- Half of the housing of a robot-arm joint. Two close each joint, and all four joints should share the part: 8 per arm, 1,200 a year.
- Datum: joint axis z, rear face at z = 0, housing split in the plane y = 0.
- Rear bearing: 28 mm outside, z = 0 to 7.
- Metal bearing carrier at the front: 5 mm thick ears in the split plane, with 3.2 mm holes at x = ±49, z = 116.5. Up to 13.7 N m enters there.
- Front bearing: 30 mm outside, z = 113.5 to 120.5, in a round boss of that carrier, 36 mm across. The housing's front wall keeps it in.
- Gearmotor: 36 mm across, 91 mm long, axis at x = 32, on a 3 mm plate at z = 96.5.
- Circuit board: 63 x 46 x 1.6 mm, upright at x = -38, z = 31 to 94.
- Second board, in the base joint only: 60 x 44 x 1.6 mm, 28 mm from the split, z = 34 to 94, held on one half's crown bosses by four 2.9 mm tapping screws.
- Turning disc, 80 mm across, from z = 123.5.
- A 4.6 mm cable enters at the rear, by the split near x = -28. In one joint a second lies beside it, near x = -23.
- Some joints are held by M4 nuts at the rear, at x = ±20.5, 13.5 mm from the split; others through the crown, at x = ±13, z = 71 ± 17.
- Dry classrooms, white.

At 1,200 a year one mould pays, and a second would halve its use. So the half is shaped to close on a copy of itself turned half round: screw heads in one lobe, threaded inserts in the other, a tongue on one side and its groove opposite.

ABS takes the white finish and the loads. The torque reaches it as 13.7 / 0.098 = 140 N at each ear, clamped between the halves by the two front seam screws.

The motor's outer edge is at 50 mm. With 2 mm of air and a 3 mm wall the housing is 110 mm over the lobes. The motor's length and the bearing carrier make it 122 mm long.

The rear bearing's cradle is 0.08 mm under size, so the halves pinch it. Rails hold the board, and low bands steady the motor plate. Every half has nut traps and crown bosses, whichever joint it serves. Their M4 holes aren't moulded: a half is drilled 4.5 mm, at the rear or through the crown, only where its joint is held there. End faces have 1 degree of draft, so the rear face stands 0.7 mm proud at the split; on joints held at the rear it is milled flat to z = 0.

M4 nuts measure 6.78 to 7 mm across flats. In a plain trap of 6.92 mm a small one would have 0.14 mm of play, and could fall into the closed joint. So each trap is 7.1 mm wide and has a crush rib 0.5 mm wide on each side, with 6.7 mm between the two: they pinch the smallest nut by 0.08 mm and the largest by 0.3 mm. The gate mark lies in a shallow dimple on the crown.

CAD program (CadQuery, mm):

```python
"""Shell."""

from math import radians, sqrt, tan
import cadquery as cq

DRUM_R, LOBE_R, LOBE_X, CREASE_R, DRUM_L, EDGE_R = 40, 30, 25, 5, 122, 1
WALL, DRAFT, RIB, RIB_DRAFT = 3, 1, 2.3, 0.6
NOTCH_X, NOTCH_W, NOTCH_H = 26, 12, 5
DIMPLE_D, DIMPLE_DEPTH, SPRUE_D = 18, 0.6, 4.5
SEAM_X, SEAM_END, SEAM_SEAT, POCKET_D = 49, 5.5, 7, 6.2
SEAM_BOSS_D, INSERT_BOSS_D, INSERT_CORE = 9.2, 8, 14
TONGUE_T, TONGUE_H, TONGUE_END, TONGUE_PLAY = 1.3, 1.5, 14, 0.15
SIDE_Z = 71  # middle of the crown's screw holes along the drum
SIDE_HOLE_X = 13
SIDE_HOLE_Z = 17
SIDE_BOSS_D = 8
SIDE_BOSS_Y = 28
SIDE_PILOT = 7.5
END_HOLE_X, END_HOLE_Y, NUT_RIB, NUT_RIB_Y, NUT_RIB_H, NUT_CHANNEL = 20.5, 13.5, 3.2, 10, 8, 4.2
NUT_Z, TRAP_W, CRUSH_W, CRUSH_GAP = 2.6, 7.1, 0.5, 6.7  # M4 nuts measure 6.78 to 7 across flats
SEAT_RIBS, LIP, LIP_T, SEAT_PINCH = 5, 1.3, 1.5, 0.08
BAND_H, BAND_T, BAND_X, PLAY = 3, 1.8, 43, 0.1  # groove of the motor plate
RAIL_Y, RAIL_T = 20.5, 1.8  # groove of the board
REAR_BEARING = (15, 28, 7)
FRONT_BEARING = (17, 30, 7)
MOTOR_Z = 96.5
MOTOR_PLATE_T = 3
POST_H = 12
BOSS_R = 18
BOSS_BLEND = 3
EAR_T = 5
DECK_CORNERS = [(44.3, EAR_T / 2), (43, 7.5), (31.5, 24), (19, 24), (-6, 18.5), (-44.3, EAR_T / 2)]
BOARD_T = 1.6
BOARD_L = 63
BOARD_X = -38.8
BOARD_Z = MOTOR_Z - PLAY - BAND_T - 0.2 - BOARD_L
CLEAR = {3: 3.4, 4: 4.5, 5: 5.5}
PILOT_D = 2.3  # for 2.9 tapping screws
NUT_AF, NUT_H = 7, 3.2  # ISO 4032 M4
BRIDGE_Z = MOTOR_Z + MOTOR_PLATE_T
BRIDGE_H = DRUM_L - LIP_T - PLAY - BRIDGE_Z


def four(x, y):
    return [(x, y), (-x, y), (-x, -y), (x, -y)]


END_HOLES = four(END_HOLE_X, END_HOLE_Y)
SIDE_HOLES = four(SIDE_HOLE_X, SIDE_HOLE_Z)
SEAM_ZS, SEAM_INSERT_YS = (SEAM_END, DRUM_L - SEAM_END), (0, (EAR_T - SEAT_PINCH / 2) / 2)


def level(y):
    """A workplane across the half shell at height y, facing the seam; its sketch is drawn in the module's X and Z."""
    return cq.Workplane("XZ", origin=(0, y, 0))


def cores(y, points, radius, depth, taper=RIB_DRAFT):
    """Round drafted cores at points of (x, z), from height y away from the seam."""
    return (
        cq.Workplane("ZX", origin=(0, y, 0))
        .pushPoints([(z, x) for x, z in points])
        .circle(radius)
        .extrude(depth, taper=taper)
    )


def lobed(inset=0):
    """The module's outline: a drum with a lobe on each side."""
    drum_r, lobe_r = DRUM_R - inset, LOBE_R - inset
    # centre of the crease's arc, and its ends on the drum and on the lobe
    to_drum, to_lobe = DRUM_R + CREASE_R, LOBE_R + CREASE_R
    x = (to_drum**2 - to_lobe**2 + LOBE_X**2) / (2 * LOBE_X)
    y = sqrt(to_drum**2 - x**2)
    dx, dy = x * drum_r / to_drum, y * drum_r / to_drum
    lx, ly = LOBE_X + (x - LOBE_X) * lobe_r / to_lobe, y * lobe_r / to_lobe
    return (
        cq.Workplane("XY")
        .moveTo(lx, -ly)
        .threePointArc((LOBE_X + lobe_r, 0), (lx, ly))
        .tangentArcPoint((dx, dy), relative=False)
        .threePointArc((0, drum_r), (-dx, dy))
        .tangentArcPoint((-lx, ly), relative=False)
        .threePointArc((-LOBE_X - lobe_r, 0), (-lx, -ly))
        .tangentArcPoint((-dx, -dy), relative=False)
        .threePointArc((0, -drum_r), (dx, -dy))
        .tangentArcPoint((lx, -ly), relative=False)
        .close()
    )


def drum(inset=0):
    """The module's skin on the +Y side of the seam, with draft on both end faces."""
    lean = tan(radians(DRAFT))
    reach = 2 * DRUM_R
    between_ends = (
        cq.Workplane("YZ")
        .polyline([
            (-reach, inset - lean * (reach + DRUM_R)),
            (reach, inset + lean * (reach - DRUM_R)),
            (reach, DRUM_L - inset - lean * reach),
            (-reach, DRUM_L - inset + lean * reach),
        ])
        .close()
        .extrude(reach, both=True)
    )
    half = cq.Workplane("XY").box(2 * reach, reach, 4 * DRUM_L, centered=(True, False, True))
    return (
        lobed(inset)
        .extrude(DRUM_L + 2 * WALL)
        .translate((0, 0, -WALL))
        .intersect(between_ends)
        .faces("<Z or >Z")
        .edges()
        .fillet(EDGE_R)
        .intersect(half)
    )


def shell_ribs():
    """All that stands inside the half shell, drafted toward the seam but for the nut traps and the motor plate's low bands"""
    groove = (BOARD_X - PLAY, BOARD_X + BOARD_T + PLAY)
    rail_start, trap = BOARD_Z - 0.2, TRAP_W / 2
    corner, crush_z = NUT_AF / 2 * tan(radians(30)), NUT_Z + (NUT_H - CRUSH_W) / 2
    # cradle of the rear bearing
    ribs = (
        level(DRUM_R)
        .pushPoints([(SEAT_RIBS, 0), (-SEAT_RIBS, 0)])
        .rect(RIB, 2 * (REAR_BEARING[2] + LIP_T + 0.3))
        .extrude(DRUM_R - 3, taper=RIB_DRAFT)
    )
    # cheeks of the two nut traps
    ribs = ribs.union(
        level(DRUM_R)
        .pushPoints([(s * END_HOLE_X + t * (NUT_CHANNEL + NUT_RIB) / 2, 0) for s in (1, -1) for t in (1, -1)])
        .rect(NUT_RIB, 2 * NUT_RIB_H)
        .extrude(DRUM_R - NUT_RIB_Y, taper=RIB_DRAFT)
    )
    # each trap has a lead-in, and ends in a vee that stops the nut on the screw's axis; the narrow middle layer leaves a crush rib on each side
    for half, start, end in ((trap, 0, crush_z), (CRUSH_GAP / 2, crush_z, crush_z + CRUSH_W), (trap, crush_z + CRUSH_W, NUT_Z + NUT_H + 0.2)):
        vee = 2 * corner - half * tan(radians(30))
        outline = [(trap + 0.3, -2 * corner), (half, -corner), (half, vee), (0, 2 * corner), (-half, vee), (-half, -corner), (-trap - 0.3, -2 * corner)]
        for x, y in END_HOLES[:2]:
            ribs = ribs.cut(cq.Workplane("XY", origin=(x, y, start)).polyline(outline).close().extrude(end - start))
    # bosses under the crown
    ribs = ribs.union(
        level(DRUM_R)
        .pushPoints([(x, SIDE_Z + z) for x, z in SIDE_HOLES])
        .circle(SIDE_BOSS_D / 2)
        .extrude(DRUM_R - SIDE_BOSS_Y, taper=RIB_DRAFT)
    )
    # bosses of the seam screws: heads in one lobe, inserts in the other
    for x, d in ((-SEAM_X, SEAM_BOSS_D), (SEAM_X, INSERT_BOSS_D)):
        ribs = ribs.union(
            level(LOBE_R)
            .pushPoints([(x, z) for z in SEAM_ZS])
            .circle(d / 2 + 0.3)
            .extrude(LOBE_R, taper=RIB_DRAFT)
        )
    # rails of the board, and their end stop
    for s in (1, -1):
        for x in (groove[0] - RAIL_T / 2, groove[1] + RAIL_T / 2):
            ribs = ribs.union(
                level(LOBE_R)
                .center(s * x, rail_start - 1)
                .rect(RAIL_T, MOTOR_Z - rail_start, centered=(True, False))
                .extrude(LOBE_R - RAIL_Y, taper=RIB_DRAFT)
            )
        ribs = ribs.union(
            level(LOBE_R)
            .center(s * sum(groove) / 2, rail_start - RAIL_T / 2)
            .rect(groove[1] - groove[0] + 2 * RAIL_T, RAIL_T)
            .extrude(LOBE_R - RAIL_Y, taper=RIB_DRAFT)
        )
    # two low bands that steady the motor plate
    band = (
        cq.Workplane("XY")
        .box(2 * BAND_X, DRUM_R, BAND_T, centered=(True, False, False))
        .cut(lobed(WALL).extrude(BAND_T).translate((0, -BAND_H, 0)))
    )
    for z in (MOTOR_Z - PLAY - BAND_T, MOTOR_Z + MOTOR_PLATE_T + PLAY):
        ribs = ribs.union(band.translate((0, 0, z)))
    return ribs.intersect(drum(WALL / 2))


def shell_outside():
    """What the cavity forms: the skin with the pockets of the screw heads and the dimple round the gate."""
    gate, inward = cq.Vector(0, DRUM_R + 1, DRUM_L / 2), cq.Vector(0, -1, 0)
    dimple = (
        cq.Workplane(obj=cq.Solid.makeCone(DIMPLE_D / 2 + 0.5, DIMPLE_D / 2, 4, gate, inward))
        .cut(cq.Workplane(obj=cq.Solid.makeCone(SPRUE_D / 2, SPRUE_D / 2 + 0.2, 4, gate, inward)))
        .cut(cq.Workplane("XY").circle(DRUM_R - DIMPLE_DEPTH).extrude(DRUM_L))
    )
    # pockets for the heads of the seam screws
    pockets = cores(SEAM_SEAT, [(-SEAM_X, z) for z in SEAM_ZS], POCKET_D / 2, LOBE_R / 2, -RIB_DRAFT)
    return drum().cut(dimple).cut(pockets)


def make_shell():
    """The half shell as moulded. Two of them, one turned half round, close a module."""
    inner_x = LOBE_X + LOBE_R - WALL
    rear, ear = (REAR_BEARING[1] - SEAT_PINCH) / 2, SEAM_INSERT_YS[1]

    # for the bearing carrier's boss and ears
    seat_z = BRIDGE_Z + POST_H - 0.5
    side = [(inner_x, -ear), (inner_x, ear), (DECK_CORNERS[0][0] + 2, ear), (DECK_CORNERS[0][0] - 1, ear + BOSS_BLEND)]
    lean, seat_top = tan(radians(RIB_DRAFT)), DRUM_L - LIP_T
    under_front = (
        cq.Workplane("YZ")
        .polyline([
            (-DRUM_R, BRIDGE_Z),
            (DRUM_R, BRIDGE_Z),
            (DRUM_R, seat_top - lean * (DRUM_R - FRONT_BEARING[1] / 2)),
            (-DRUM_R, seat_top + lean * (DRUM_R + FRONT_BEARING[1] / 2)),
        ])
        .close()
        .extrude(2 * DRUM_R, both=True)
    )
    bridge_seat = (
        cq.Workplane("XY", origin=(0, 0, seat_z))
        .circle(BOSS_R + PLAY / 2)
        .extrude(BRIDGE_H)
        .union(
            cq.Workplane("XY", origin=(0, 0, seat_z))
            .polyline(side + [(-x, y) for x, y in reversed(side)])
            .close()
            .extrude(BRIDGE_H)
        )
        .intersect(under_front)
    )

    room = drum(WALL).cut(shell_ribs())
    shell = shell_outside().cut(room)

    # the halves pinch the rear bearing
    shell = shell.cut(
        cq.Workplane("XY", origin=(0, 0, -WALL))
        .circle(rear)
        .extrude(WALL + REAR_BEARING[2])
        .union(
            cq.Workplane("XY", origin=(0, 0, -WALL))
            .circle(rear - LIP)
            .extrude(WALL + DRUM_L / 4)
        )
    )
    # the front wall is the lip that keeps the front bearing in its carrier
    shell = shell.cut(
        cq.Workplane("XY", origin=(0, 0, DRUM_L))
        .circle(FRONT_BEARING[1] / 2 - LIP)
        .extrude(2 * WALL, both=True)
    )
    shell = shell.cut(bridge_seat)

    # cable notch
    foot = (NOTCH_W + 0.5) / 2
    head = foot - NOTCH_H / tan(radians(87))
    shell = shell.cut(
        cq.Workplane("XY", origin=(NOTCH_X, 0, -WALL))
        .polyline([(-foot, 0), (foot, 0), (head, NOTCH_H), (-head, NOTCH_H)])
        .close()
        .extrude(2 * WALL + 0.5)
        .edges("|Z")
        .edges(">Y")
        .fillet(1)
    )

    for x, depth in ((-SEAM_X, SEAM_SEAT), (SEAM_X, INSERT_CORE)):  # ways of the seam screws
        shell = shell.cut(cores(0, [(x, z) for z in SEAM_ZS], CLEAR[3] / 2 + 0.1, depth))
    for y, z in zip(SEAM_INSERT_YS, SEAM_ZS):  # for M3 inserts
        shell = shell.cut(cores(y, [(SEAM_X, z)], 4 / 2 + 0.02, 5))
    shell = shell.cut(cores(SIDE_BOSS_Y, [(x, SIDE_Z + z) for x, z in SIDE_HOLES], PILOT_D / 2 + 0.04, SIDE_PILOT))

    # tongue and rebate line the halves up
    tongue = (
        cq.Workplane("XY")
        .box(TONGUE_T, TONGUE_H, DRUM_L - 2 * TONGUE_END)
        .translate((inner_x + TONGUE_T / 2, -TONGUE_H / 2, DRUM_L / 2))
    )
    rebate = (
        cq.Workplane("XY")
        .box(2 * (TONGUE_T + TONGUE_PLAY), 2 * (TONGUE_H + TONGUE_PLAY), DRUM_L - 2 * (TONGUE_END - TONGUE_PLAY))
        .translate((-inner_x, 0, DRUM_L / 2))
    )
    return shell.union(tongue).cut(rebate)


result = make_shell()
```
